The last gear of a 3,000 kg chain hoist turns the chain wheel, on whose shaft it overhangs the front bearing. Measured forward from that bearing's inner ring (50 mm bore, shoulder 62.8 mm across), the shaft is 50 mm thick up to 1 mm, then necked, and has an external spline of module 1.5 with 31 teeth from 15 to 57, where a 60 mm thrust washer follows; the bearing's circlip stands 3 mm forward, with lugs that reach in to 73 mm in diameter, and its housing 7 mm, between 90 and 103 mm in diameter; the driving pinion has 13 teeth of module 2.5 with a shift of +0.4, which slant by 0.2 degrees, left-handed, to lie on the gear as the load tilts it, reaches from 0 to 59 and lies 108.75 mm away. The gear passes 1,275 N m at 22 rpm in splashed oil, and 1.45 times as much when the overload clutch slips; 3,000 are needed a year, and as the hoist, at 116 kg, has to be raised into place with lifting tackle, weight matters.

The centre distance asks for 74 teeth, shifted by -0.4 to suit the pinion. 1,275 N m at 92.5 mm puts 13.8 kN on them. Over a face of 55 mm, against a pinion of 32.5 mm, the flanks are pressed with about 1,400 MPa. A steel that is only tempered would pit, so I take 16MnCr5 and case-harden it.

The blank is forged, because the dies can sink a 16 mm deep recess into each side. That saves about 3.5 kg, clears the bearing's housing and leaves 23 mm of web and some 10 mm of rim. The recesses begin at 68 mm in diameter, so that the hub passes the lugs of the bearing's circlip by 2 mm. If they began at 72 mm, that gap would be only 0.2 mm, and a forged face strays by more than that, so the hub could rub.

A broached spline spreads the torque over 31 teeth and 41 mm of length, at about 17 MPa if all of them carry. Behind it the bore opens to 50.5 mm, to clear the end of the bearing's seat. A 61 mm collar stands 2 mm proud, so that the gear touches only the bearing's inner ring.

The model, in CadQuery:

```python
"""Load gear. z points forward from the rear face of the teeth, 2 mm in front of the bearing's inner ring.

LOAD_GEAR_Z and SPLINE_Z count from the chain's plane, 59 mm behind that ring's front face.
"""

import math
import cadquery as cq

WHEEL_SEAL = (60, 90, 8)


def polar(r, angle):
    return (r * math.cos(math.radians(angle)), r * math.sin(math.radians(angle)))


SECOND = (2.5, 13, 74)
SHIFT = 0.4
BACKLASH = 0.1
SPLINE = (1.5, 31)
SPLINE_BORE = 44.3
LOAD_GEAR_Z = 61
LOAD_GEAR_W = 55
SPLINE_Z = 74
LOAD_WEB = (68, 156, 16)  # inside, outside, depth; the inside clears the lugs of the bearing's circlip by 2
WHEEL_LAND = WHEEL_SEAL[0]


def teeth(module, count, shift, thin=BACKLASH, grow=0, addendum=1):
    """Involute teeth of 20 degrees, the first on +x; thin comes off each tooth, grow goes on tips and roots."""
    pitch_r, pressure = module * count / 2, math.radians(20)
    base, tip, root = pitch_r * math.cos(pressure), pitch_r + module * (addendum + shift) + grow, pitch_r - module * (1.25 - shift) + grow

    def half(r):
        roll = math.acos(min(base / r, 1))
        width = module * (math.pi / 2 + 2 * shift * math.tan(pressure)) - thin
        return math.degrees(width / (2 * pitch_r) + math.tan(pressure) - pressure - math.tan(roll) + roll)

    low = max(base, root)
    radii = [low + (tip - low) * t for t in (0, 0.12, 0.35, 0.65, 1)]
    step = 360 / count
    outline = cq.Workplane("XY").moveTo(*polar(root, -half(low)))
    for k in range(count):
        mid = k * step
        if low > root:
            outline = outline.lineTo(*polar(low, mid - half(low)))
        outline = (
            outline.spline([polar(r, mid - half(r)) for r in radii])
            .threePointArc(polar(tip, mid), polar(tip, mid + half(tip)))
            .spline([polar(r, mid + half(r)) for r in reversed(radii)])
        )
        if low > root:
            outline = outline.lineTo(*polar(root, mid + half(low)))
        outline = outline.threePointArc(polar(root, mid + step / 2), polar(root, mid + step - half(low)))
    return outline.close()


def tip_d(module, count, shift):
    return module * (count + 2 + 2 * shift)


def hob(module, count, shift, width):
    """The tooth gaps to cut in a turned blank."""
    return (
        teeth(module, count, shift, addendum=1.1)
        .moveTo(0, 0)
        .circle(tip_d(module, count, shift) / 2 + module)
        .extrude(width)
    )


def web_recess(web):
    """What the forging dies sink into the lower side of a gear."""
    inside, outside, depth = web
    points = [
        (inside / 2 - 1, -4),
        (outside / 2 + 1, -4),
        (outside / 2 - depth / 4, depth),
        (inside / 2 + depth / 4, depth),
    ]
    profile = cq.Sketch().polygon([*points, points[0]]).vertices(">Y").fillet(4)
    return cq.Workplane("XZ").placeSketch(profile).revolve(360, (0, 0, 0), (0, 1, 0))


LEAD = 0.8
ROOT = 1
land_r = (WHEEL_LAND + 1) / 2
tip_r = tip_d(*SECOND[::2], -SHIFT) / 2

# turned blank with the collar that meets the bearing's inner ring
gear = (
    cq.Workplane("XZ")
    .moveTo(0, -2)
    .lineTo(land_r - LEAD, -2)
    .lineTo(land_r, -2 + LEAD)
    .lineTo(land_r, -ROOT)
    .tangentArcPoint((ROOT, ROOT))
    .lineTo(tip_r - LEAD, 0)
    .lineTo(tip_r, LEAD)
    .lineTo(tip_r, LOAD_GEAR_W - LEAD)
    .lineTo(tip_r - LEAD, LOAD_GEAR_W)
    .lineTo(0, LOAD_GEAR_W)
    .close()
    .revolve(360, (0, 0, 0), (0, 1, 0))
)

# web
recess = web_recess(LOAD_WEB)
gear = gear.cut(recess).cut(recess.mirror("XY").translate((0, 0, LOAD_GEAR_W)))

# bore
bore = (
    cq.Workplane("XZ")
    .polyline([
        (0, -2),
        (51.5 / 2, -2),
        (50.5 / 2, -1.5),
        (50.5 / 2, SPLINE_Z - LOAD_GEAR_Z - 1),
        (SPLINE_BORE / 2, SPLINE_Z - LOAD_GEAR_Z + 1),
        (SPLINE_BORE / 2, LOAD_GEAR_W),
        (0, LOAD_GEAR_W),
    ])
    .close()
    .revolve(360, (0, 0, 0), (0, 1, 0))
)
gear = gear.cut(bore)

# spline and gear teeth
gear = gear.cut(teeth(*SPLINE, 0, thin=0, grow=0.1).extrude(LOAD_GEAR_W))
gear = gear.cut(hob(*SECOND[::2], -SHIFT, LOAD_GEAR_W))

result = gear
```
